Along the back of a child's desk we need something that stops pencils rolling off and gives the desk its cloud outline. It stands on the worktop, which is 916 mm wide and 15 mm thick. Its middle plane is 12 mm in from the worktop's rear edge.

Measured from the desk's centre line, the worktop has 8 mm dowel holes, 10 mm deep, at 0, 120 and 240 mm to each side. It also has clearance holes for 3.5 x 40 mm screws, driven from below, at 60, 180 and 300 mm to each side. The dowels are 30 mm long.

A window sill leaves 250 mm above the worktop. A child may haul forward on the highest point with 100 N. It lives in a heated bedroom and gets wiped with a damp cloth. We need 10,000 a year.

The pull decides the height. At a crown of 145 mm, 100 N gives 14.5 Nm at the foot. With 15 mm board the screws sit 7.5 mm from the edge it pivots on, so six of them share 14,500/7.5 = 1,930 N, or about 320 N each. That needs a pull test; a taller crown would raise it in proportion.

I use 15 mm MDF, routed and painted, because its cut edge can be rounded and sealed. The cloud is three arcs: 320 mm radius in the middle and 185 mm for the side lobes, which are 72 mm high. The valleys are blended at 70 mm, so any ordinary cutter gets round them. The curved edge is rounded 1.5 mm on both faces for small hands.

The foot is straight and about 877 mm long. Its dowel holes are 21 mm deep, leaving 1 mm spare, and the screw pilots are 27 mm deep for 25 mm of screw.

The part in FreeCAD (millimetres):

```python
"""Upstand, drawn lying down: x = 0 is the desk's centre line, y = 0 the foot and z = 0 the front face.

Its height runs along y, and its middle plane is z = -7.5.
"""

from math import radians, tan

import FreeCAD as App
import Part
from FreeCAD import Vector

BOARD = 15
EDGE_R = 1.5
CLOUD_H, CLOUD_R = 145, 320  # the upstand's middle lobe
LOBE_X, LOBE_H, LOBE_R, VALLEY_R = 292, 72, 185, 70
DOWEL_D = 8
DOWEL_IN_EDGE = 21
DRILL_POINT = 118
UPSTAND_DOWELS, UPSTAND_SCREWS = range(-240, 241, 120), range(-300, 301, 120)  # for a pull of 100 N at its crown
UPSTAND_SCREW = (3.5, 40, 2.5, 4)


def drill(body, places, d, depth):
    """Into the bottom edge, where the hole ends in the drill's point."""
    point = d / 2 / tan(radians(DRILL_POINT / 2))
    along = Vector(0, 1, 0)
    shank = Part.makeCylinder(d / 2, depth, Vector(0, 0, -BOARD / 2), along)
    tip = Part.makeCone(d / 2, 0, point, Vector(0, depth, -BOARD / 2), along)
    bit = shank.fuse(tip)
    for x in places:
        body = body.cut(bit.translated(Vector(x, 0, 0)))
    return body


def drill_pilots(body, places, screw, through):
    _, length, pilot, _ = screw
    return drill(body, places, pilot, round(length - through + 2))


above = Part.makeBox(4 * CLOUD_R, CLOUD_R, 4 * BOARD, Vector(-2 * CLOUD_R, 0, -2 * BOARD))

middle = Part.makeCylinder(CLOUD_R, BOARD, Vector(0, CLOUD_H - CLOUD_R, -BOARD))
lobes = [Part.makeCylinder(LOBE_R, BOARD, Vector(x, LOBE_H - LOBE_R, -BOARD)) for x in (-LOBE_X, LOBE_X)]
upstand = middle.multiFuse(lobes).removeSplitter().common(above).removeSplitter()

valleys = [e for e in upstand.Edges if e.BoundBox.ZLength > BOARD / 2 and e.CenterOfMass.y > 1]
upstand = upstand.makeFillet(VALLEY_R, valleys)  # the valleys between the lobes
arcs = [e for e in upstand.Edges if isinstance(e.Curve, Part.Circle)]
upstand = upstand.makeFillet(EDGE_R, arcs)
upstand = drill(upstand, UPSTAND_DOWELS, DOWEL_D, DOWEL_IN_EDGE)
upstand = drill_pilots(upstand, UPSTAND_SCREWS, UPSTAND_SCREW, BOARD)

result = upstand
Part.show(result)
```
